80,000 sheets a year, 80 to a stack 40 mm long, for the stator of a servo motor.
- Twelve coils, each round its own tooth, with 9 turns of five 0.85 mm wires, laid in through the slot's mouth. They should fill less than half of the slot.
- Inside turns an eight-pole magnet rotor, 49 mm in diameter, at 3,800 rpm; 0.5 mm of air is wanted. The field in the gap is about 0.8 T.
- The stack is shrunk, with adhesive, into an aluminium housing of 86 mm bore that reaches about 110 C.
- A 2.5 mm pin reaches in from the housing's underside to a radius of 41.5 mm and sets the stack's angle, behind a tooth.
- Moulded end caps stand on four 1.4 mm pegs at a radius of 40.3 mm, at 30, 150, 210 and 330 degrees, behind teeth. The caps' shrinkage varies.

At 3,800 rpm eight poles make 253 Hz, for which 0.5 mm M400-50A is thin enough. At this number a stamping tool is the only sensible way.

The bore is 50 mm. Each tooth gathers the field of 13.1 mm of bore into 6.5 mm of steel, so it works at about 1.6 T. The flux splits behind the tooth, and 3.7 mm of yoke carries half of it. The slots then hold about 125 mm2 each, and the copper fills 41 %. Their mouths are 2.5 mm wide, so the strands drop in easily.

The outside is 86.09 mm. At 110 C the aluminium has outgrown the steel by about as much, so from there the adhesive holds. A notch, 2.6 mm wide and 1.8 deep, takes the pin with 0.3 mm to spare at its end.

For the caps I punch slots of 1.6 x 2.2 mm that point at the axis: the pegs may shrink inward, yet the cap stays centred. Six shallow grooves in the rim align the stack.

The model, in build123d:

```python
"""Stator lamination."""

import math
from build123d import *

SHRINK = 0.09
SLOTS = 12
STATOR_D = 86
STATOR_BORE = 50
SHEET = 0.5
TOOTH_W, TOOTH_FROM, TOOTH_TO, SLOT_MOUTH, TOOTH_TIP, SEAM_D = 6.5, 26.8, 38, 2.5, 1, 3
NOTCH_ANGLE = 270
NOTCH_W = 2.6
NOTCH_DEPTH = 1.8
PEG_R = 40.3
PEG_ANGLES = (30, 150, 210, 330)
PEG_SLOT_L, PEG_SLOT_W = 2.2, 1.6  # radial slots centre an insulator however much it has shrunk


def polar(r, angle):
    return r * math.cos(math.radians(angle)), r * math.sin(math.radians(angle))


def spun(point, angle):
    c, s = polar(1, angle)
    return point[0] * c - point[1] * s, point[0] * s + point[1] * c


SLOT_PITCH = 360 / SLOTS
SLOT_ANGLES = [SLOT_PITCH * (k + 0.5) for k in range(SLOTS)]
SEAMS = [polar(STATOR_D / 2 + SEAM_D / 4, 2 * SLOT_PITCH * k) for k in range(SLOTS // 2)]  # grooves behind every second tooth, which align the stack


def slot_wall(inset, start=TOOTH_FROM):
    """Flank, bottom and flank of the slot on +x, moved into the slot by inset."""
    upper = [spun((x, -TOOTH_W / 2 - inset), SLOT_PITCH / 2) for x in (start, TOOTH_TO - inset)]
    return [*[(x, -y) for x, y in upper], ((TOOTH_TO - inset) / polar(1, SLOT_PITCH / 2)[0], 0), *upper[::-1]]


def slot_corners():
    mouth = [(STATOR_BORE / 2 - TOOTH_TIP, SLOT_MOUTH / 2), (STATOR_BORE / 2 + TOOTH_TIP, SLOT_MOUTH / 2)]
    return [*[(x, -y) for x, y in mouth], *slot_wall(0), *mouth[::-1]]


def stator_notch():
    with BuildSketch() as notch:
        with PolarLocations(STATOR_D / 2, 1, NOTCH_ANGLE):
            RectangleRounded(2 * NOTCH_DEPTH, NOTCH_W, SHEET / 2)
    return notch.sketch


with BuildPart() as lamination:
    with BuildSketch():
        Circle((STATOR_D + SHRINK) / 2)
        Circle(STATOR_BORE / 2, mode=Mode.SUBTRACT)
        with PolarLocations(0, SLOTS, SLOT_ANGLES[0]):
            Polygon(*slot_corners(), align=None, mode=Mode.SUBTRACT)
        with Locations(*SEAMS):
            Circle(SEAM_D / 2, mode=Mode.SUBTRACT)
        for angle in PEG_ANGLES:
            with Locations(polar(PEG_R, angle)):
                SlotOverall(PEG_SLOT_L, PEG_SLOT_W, angle, mode=Mode.SUBTRACT)
        add(stator_notch(), mode=Mode.SUBTRACT)
    extrude(amount=SHEET)

result = lamination.part
```
